Design the piston rod for a long pneumatic cylinder that pushes up on a motion platform with 14 kN. It only ever pushes.

Measure from the cylinder's lower pivot. The piston can move between stops at 159 and 1,821 mm; it is 78 mm long, with a blind M36x2 thread in its upper face, used 54 mm deep. At the top, a standard clevis with an M36x2 thread takes 54 mm of the rod, locked by an 18 mm nut; its pin lies 144 mm above its lower face. Pivot to pivot, the cylinder works from 2,130 to 3,700 mm, and the piston must not touch its stops.

A dry bush and a wiper in the cylinder's head run on the rod and will be bought to suit its diameter. Indoor air, 30 rods a year.

Buckling sets the diameter. Taking the full 3,700 mm between pivots as rod, 50 mm steel buckles at π² x 210,000 x 306,796 / 3,700² = 46 kN, 3.3 times the load. A 40 mm rod would reach 19 kN, a factor of only 1.35, too little for a rod that also sways.

The length is 1,850 mm. With it the piston stays 7 mm off either stop at the ends of the working range.

C45 bright bar needs little work: an M36x2 thread at each end, then grinding between them and hard chrome for the bush and wiper. The lower thread is 54 mm long with its undercut, so that the shoulder can seat on the piston. A thread cut up to a shoulder runs out over its last 5 mm or so, which would hold the piston off by as much and leave it only 2 mm from the lower stop. The undercut at this shoulder, 33 mm in diameter and 6 mm wide, lies just below the thread's root and takes the place of the run-out. The upper thread is 78 mm: 54 for the clevis, 18 for the nut and 6 for the run-out. The step from 50 to 36 mm would cut the wiper, so a fitting sleeve goes over the thread at assembly.

The part in CadQuery (millimetres):

```python
"""Air rod; z = 0 is its lower end, in the piston, not the cylinder's pivot. A fitting sleeve on the upper thread leads bush and wiper over the shoulder."""

import cadquery as cq

AIR_ROD_D = 50
AIR_ROD_L = 1850
AIR_THREAD = 36
AIR_THREAD_L = 78
AIR_ENGAGED = 54
UNDERCUT_D, UNDERCUT_W = 33, 6  # clears the lower thread's run-out, so that the shoulder seats on the piston

a, b = AIR_ENGAGED, AIR_ROD_L - AIR_THREAD_L  # M36 x 2 at both ends
rod = (
    cq.Workplane("XY")
    .circle(AIR_THREAD / 2)
    .extrude(a - UNDERCUT_W)
    .faces(">Z")
    .workplane()
    .circle(UNDERCUT_D / 2)
    .extrude(UNDERCUT_W)
    .faces(">Z")
    .workplane()
    .circle(AIR_ROD_D / 2)
    .extrude(b - a)
    .faces(">Z")
    .workplane()
    .circle(AIR_THREAD / 2)
    .extrude(AIR_THREAD_L)
)

result = rod
```
